The cover closes a switch pole over its live fuse. It comes off by hand at OFF, with 20 to 40 N, and can't come off at ON. Height h is from the mounting plate, x from the pole's middle towards the mechanism, y up.

- The pole is 35 x 116 mm outside, with 2 mm walls. Its rim is at h = 99, and at 102 between y = -36 and 36.
- Inside the side walls, at y = +-45, are pockets 6 mm wide and 0.8 mm deep, from h = 88 down.
- Each side wall has a 2 mm hole for a sealing wire, at h = 98.5 and y = 0.
- The fuse reaches h = 104. Its label shows through a pane of 22.4 x 33.4 x 1.5 mm. Its bolts, at y = +-47, must be testable with a probe.
- Away from OFF, a hook lies at x = 20.3 to 23.7, its underside at h = 57. The way in, at h = 64, reaches x = 20.2 over 11.9 mm of height, and x = 23.5 over 6.6 mm.
- The other pole has the mechanism on its other side.
- 40,000 a year.

The cover needs snap arms that bend many times and a clear pane welded in, so it is moulded in flame-retardant polycarbonate.

- **Snaps:** four arms, 1.5 mm thick, catch 11 mm below the rim. Each barb must bend 0.55 mm at its crest, 11.65 mm below the rim, and the arm's taper to 1.26 mm leaves 0.87 of its stiffness: 0.87 x 3 x 2,300 x 1.7 x 0.55 / 11.65^3 = 3.5 N. On 45 degree ramps with friction of 0.2, four arms let go at about 21 N. That is only just enough, so the pull must be measured on the first mouldings; arms 1.6 mm thick would give about 26 N.
- **Lock:** a leg 12 mm wide reaches down beside the pole. Its toe lies 0.6 mm under the hook and overlaps it by 2.9 mm, so at ON the cover can hardly lift.
- **Both poles:** turned by 180 degrees, the same cover fits the other pole.
- **Pane:** it lies on a ledge all round, in a recess 1.7 mm deep, with a groove for the weld's flash.
- **Probe:** the 5.2 mm holes over the bolts have a 1.2 mm bar, which leaves slits of 2 mm, too narrow for a finger.
- **Seam:** lips inside the pole lap it beside the fuse.
- **Seal:** with only a slot in the cover's wall, open at its foot, the wire would loop round the pole's rim alone, and a sealed cover would still lift off. So on the side away from the leg the lip runs on across y = 0, with a 2 mm hole at h = 98.5 in line with the pole's, and the slot goes on through the lip above h = 102 only. A wire with a curled tip goes in through both holes and comes out through the slot, and so loops round both lip and pole. The mould's slide for the barbs on that side also forms the hole and the slot.

CAD program (build123d, mm):

```python
"""Fuse cover."""

from functools import cache
from build123d import *

DRAFT = 0.6
WALL = 2
HALF = 17.5                     # half the width of a module
INNER = HALF - WALL
AXIS = 30.5                     # rotor axis, from the mounting face
HIGH = 58
SEAM, SEAM_JOG, JOG_Y = 68.5, 3, 36
COVER_TOP = 107
WINDOW = (23.4, 34.4)
PANE = (22.4, 33.4)
PANE_SEAT = 105.3
LABEL_Y = 32
SNAP_Y, SNAP_L, SNAP_W = 45, 11, 6
LEG_W, LEG_T, TOE_W, TOE_REACH = 12, 2.8, 6, 5.7  # the cover's locking leg
HOOK_R = (26.5, 31)


def level(z):
    return Plane.XY.offset(z)


def outline(points, mode=Mode.ADD):
    """Sketches a face through corners (x, y) or (x, y, radius)."""
    face = Face(Wire.make_polygon([p[:2] for p in points]))
    for x, y, r in (p for p in points if len(p) == 3):
        face = face.fillet_2d(r, face.vertices().sort_by_distance((x, y))[:1])
    add(face, mode=mode)


def span(x0, x1, y0, y1, mode=Mode.ADD):
    outline([(x0, y0), (x1, y0), (x1, y1), (x0, y1)], mode)


def drafted(sketch, amount, mode=Mode.ADD, angle=DRAFT, both=False, rounding=0):
    """Extrudes a sketch so that it narrows away from its plane, with true planes and cones, and rounds the far end."""
    plane, faces, solids = sketch.workplanes[0], sketch.sketch.faces(), []
    extrude(amount=amount, mode=Mode.PRIVATE)
    for length in (amount, -amount)[:1 + both]:
        way = Plane(plane.origin, z_dir=plane.z_dir * length)
        for face in faces:
            solid = Solid.extrude(face, plane.z_dir * length)
            solid = solid.draft([f for f in solid.faces() if abs(f.normal_at().dot(plane.z_dir)) < 0.5], way, angle)
            solids.append(solid.fillet(rounding, solid.faces().sort_by(Axis(way.origin, way.z_dir))[-1].edges()) if rounding else solid)
    add(solids, mode=mode)


@cache
def snap_arm(length, thick, width, barb):
    """An arm that hangs from Z = 0; its barb faces +X and catches at -length with a ramp of 45 degrees, so that a hand pulls it free."""
    with BuildPart() as p:
        with BuildSketch() as s:
            span(-thick, 0, -width / 2, width / 2)
        drafted(s, -length - 3.2)
        with BuildSketch(Plane.XZ):
            outline([(-0.5, 0.5 - length), (barb, -length - barb), (barb, -length - barb - 0.4), (-0.5, -length - 3.2)])
        extrude(amount=width / 2 - 0.5, both=True)
    return p.part


COVER_RIM = AXIS + SEAM + 0.05
COVER_JOG, TOE_TOP = COVER_RIM + SEAM_JOG + 0.1, AXIS + HOOK_R[0] - 0.6


@cache
def weld_bead():
    """The window's energy director, drawn sunk into its seat"""
    with BuildPart() as p:
        with BuildSketch() as s:
            Rectangle(PANE[0] - 0.6, PANE[1] - 0.6)
            Rectangle(PANE[0] - 2.2, PANE[1] - 2.2, mode=Mode.SUBTRACT)
        drafted(s, -0.3, angle=40)
    return p.part


@cache
def cover_body():
    with BuildPart() as p:
        with BuildSketch(level(COVER_RIM)) as s:
            RectangleRounded(2 * HALF, 2 * HIGH, 1.5)
        drafted(s, COVER_TOP - COVER_RIM)
        fillet(p.edges().group_by(Axis.Z)[-1], 1)
        with BuildSketch(Plane.XZ):  # root of the locking leg
            outline([(HALF - 1, COVER_JOG), (HALF + LEG_T, COVER_JOG), (HALF - 0.3, COVER_TOP - 1), (HALF - 1, COVER_TOP - 1)])
        extrude(amount=LEG_W / 2, both=True)
        with BuildSketch(level(COVER_TOP)):  # label fields
            with GridLocations(1, 2 * LABEL_Y, 1, 2):
                Rectangle(40, 7.2)
        extrude(amount=-0.4, mode=Mode.SUBTRACT)
        with BuildSketch(level(COVER_TOP)):  # notches for tags
            with Locations((0, -3.1)), GridLocations(24, 2 * LABEL_Y, 2, 2):
                Rectangle(5, 1)
        extrude(amount=-1.1, mode=Mode.SUBTRACT)
        for size, floor in ((WINDOW, PANE_SEAT + 0.5), ((PANE[0] + 0.3, PANE[1] + 0.3), PANE_SEAT)):  # the window's seat, behind a groove for the weld's flash and the gate's scar
            with BuildSketch(level(COVER_TOP)) as s:
                Rectangle(*size)
            drafted(s, floor - COVER_TOP, Mode.SUBTRACT)
        with Locations((0, 0, PANE_SEAT)):
            add(weld_bead(), mode=Mode.SUBTRACT)
    return p.part


@cache
def make_cover():
    """Snaps on over the fuse and pulls off by hand at OFF; otherwise a hook of the working shaft lies over the toe of its leg."""
    under = COVER_TOP - WALL
    with BuildPart() as p:
        add(cover_body())
        with BuildSketch(level(COVER_RIM)) as s:
            RectangleRounded(2 * INNER, 2 * (HIGH - WALL), 0.8)
        drafted(s, under - COVER_RIM, Mode.SUBTRACT, rounding=0.5)
        with BuildSketch(Plane.YZ):  # jog of the seam
            outline([(-JOG_Y - 1.3, COVER_RIM), (JOG_Y + 1.3, COVER_RIM), (JOG_Y - 0.8, COVER_JOG), (0.8 - JOG_Y, COVER_JOG)])
        extrude(amount=HALF + 1, both=True, mode=Mode.SUBTRACT)
        with BuildSketch(level(under)) as s:  # ledge all round the window
            Rectangle(WINDOW[0] + 2, WINDOW[1] + 3)
        drafted(s, -0.8)
        with BuildSketch(level(under - 1)) as s:
            Rectangle(PANE[0] - 3, PANE[1] - 3)
        drafted(s, WALL, Mode.SUBTRACT)
        for outer, end in ((INNER - 0.1, COVER_RIM - 3), (INNER + 0.5, COVER_JOG)):
            with BuildSketch(level(under)) as s:  # lips that set it in the shells and lap the seam beside the fuse's caps
                with GridLocations(outer + INNER - 1.4, JOG_Y + 2, 2, 2):
                    Rectangle(outer - INNER + 1.4, JOG_Y - 7)
            drafted(s, end - under)
            with BuildSketch(level(under)) as s:  # away from the leg they join across the middle, for the seal
                span(-outer, 1.4 - INNER, -5, 5)
            drafted(s, end - under)
        with BuildSketch(Plane.YZ.offset(2 - INNER)):  # a sealing wire goes in through a hole in line with the pole's, and out through a slot over the pole's rim
            with Locations((0, COVER_RIM - 0.55)):
                Circle(1)
            outline([(-1, COVER_RIM + SEAM_JOG), (1, COVER_RIM + SEAM_JOG), (1, COVER_RIM + SEAM_JOG + 2.4, 0.9), (-1, COVER_RIM + SEAM_JOG + 2.4, 0.9)])
        extrude(amount=-5, mode=Mode.SUBTRACT)
        with BuildSketch(level(under)) as s:  # arms that catch in the shells' side walls
            with GridLocations(2 * INNER - 1.2, 2 * SNAP_Y, 2, 2):
                Rectangle(2.2, SNAP_W + 0.2)
        drafted(s, COVER_RIM - under)
        with Locations([Rot(Z=a) * Pos(INNER - 0.1, way * SNAP_Y, COVER_RIM) for a in (0, 180) for way in (1, -1)]):
            add(snap_arm(SNAP_L, 1.5, SNAP_W, 0.65))
        with BuildSketch(level(COVER_JOG)) as s:  # the locking leg reaches down beside the pole into the mechanism
            span(HALF + 0.05, HALF + LEG_T, -LEG_W / 2, LEG_W / 2)
        drafted(s, TOE_TOP - 4.5 - COVER_JOG)
        with BuildSketch(Plane.XZ):
            outline([(HALF + 1, TOE_TOP), (HALF + TOE_REACH, TOE_TOP), (HALF + TOE_REACH - 0.1, TOE_TOP - 1.8), (HALF + 2, TOE_TOP - 4), (HALF + 1, TOE_TOP - 4)])
        extrude(amount=TOE_W / 2, both=True)
        with BuildSketch(level(under)):  # barred holes for a test probe over the fuse bolts
            with Locations((0, 45.4), (0, -45.4)):
                Circle(2.6)
                Rectangle(1.2, 6, mode=Mode.SUBTRACT)
        extrude(amount=WALL, mode=Mode.SUBTRACT)
    return p.part


result = make_cover()
```
